- Stands between a mains transformer and a board with small audio signals; it screens the board and carries one end of the transformer's plate.
- Datum: the partition's rear face, mid-height of the case, and the wall's own face towards the board.
- The rear panel is 105 mm behind the partition. Both have 3.6 mm holes for M3 screws, 20 mm above and below the middle, 8 mm to the transformer's side of the datum face.
- The plate has M3 threads at 24 and 56 mm back, 22.5 mm below the middle.
- The transformer lies from 12 to 68 mm back, from 31 mm below to 21 mm above the middle; its leads rise to 30 mm.
- The board's edge is 8 mm from the datum face.
- Lid and bottom are 37 mm above and below the middle.
- Load: 57 N down from the plate, in a transport shock.
- 3,000 a year.

Screening comes first, and at 50 Hz that means steel: it draws in part of the stray field, which thin aluminium would let through. Galvanised sheet, 1 mm thick, is punched and folded, with no paint.

The wall is 64 mm high, 32 mm each way from the middle. That covers the transformer and its leads and stays 5 mm clear of lid and bottom.

Its two ends are folded 13 mm towards the transformer, so the side facing the board is flat. Each flange has two drawn collars tapped M3, and screws from the partition and the rear panel pull the wall tight between them.

Two 3.6 mm holes take the plate's screws. The 57 N acts in the plane of the sheet, where a web 64 mm deep is very stiff, so 1 mm is enough.

The part in CadQuery (millimetres):

```python
"""Short wall."""

import cadquery as cq

T = 1                                   # sheet thickness and inner bend radius
CLEAR = 3.6
COLLAR_H = 1.1                          # drawn collars for M3
FLANGE = 13
PARTITION_Y = 210
REAR_Y = 315                            # the rear panel's inner face
SCREW_IN = 8
SCREW_H = 20
SCREEN_X, SCREEN_H = -86, 64
SCREEN_SCREWS = [(SCREEN_X - SCREW_IN, h) for h in (-SCREW_H, SCREW_H)]
PLATE_H = -32.5
PLATE_SCREW_Z = 10
PLATE_PITCH = 32
TRANSFORMER_Y = 250
PLATE_SCREWS = [(TRANSFORMER_Y + j * PLATE_PITCH / 2, PLATE_H + PLATE_SCREW_Z) for j in (-1, 1)]

length = REAR_Y - PARTITION_Y
bend = 2 * T

# A web with flanges folded up at its edges
wall = (
    cq.Workplane("XY")
    .moveTo(-FLANGE, 0)
    .lineTo(-bend, 0)
    .tangentArcPoint((0, bend), relative=False)
    .lineTo(0, length - bend)
    .tangentArcPoint((-bend, length), relative=False)
    .lineTo(-FLANGE, length)
    .lineTo(-FLANGE, length - T)
    .lineTo(-bend, length - T)
    .tangentArcPoint((-T, length - bend), relative=False)
    .lineTo(-T, bend)
    .tangentArcPoint((-bend, T), relative=False)
    .lineTo(-FLANGE, T)
    .close()
    .extrude(SCREEN_H / 2, both=True)
)

# Collars tapped M3, drawn inward from the flanges' outer faces
points = [(x - SCREEN_X, h) for x, h in SCREEN_SCREWS]
for y, inward in ((0, -1), (length, 1)):    # the XZ workplane's normal is -Y
    face = cq.Workplane("XZ", origin=(0, y, 0)).pushPoints(points)
    depth = inward * (T + COLLAR_H)
    wall = wall.union(face.circle((3 + T) / 2).extrude(depth))
    wall = wall.cut(face.circle(3 / 2).extrude(depth))

# Clearance holes for the transformer plate's screws
plate_holes = (
    cq.Workplane("YZ")
    .pushPoints([(y - PARTITION_Y, h) for y, h in PLATE_SCREWS])
    .circle(CLEAR / 2)
    .extrude(bend, both=True)
)

result = wall.cut(plate_holes)
```
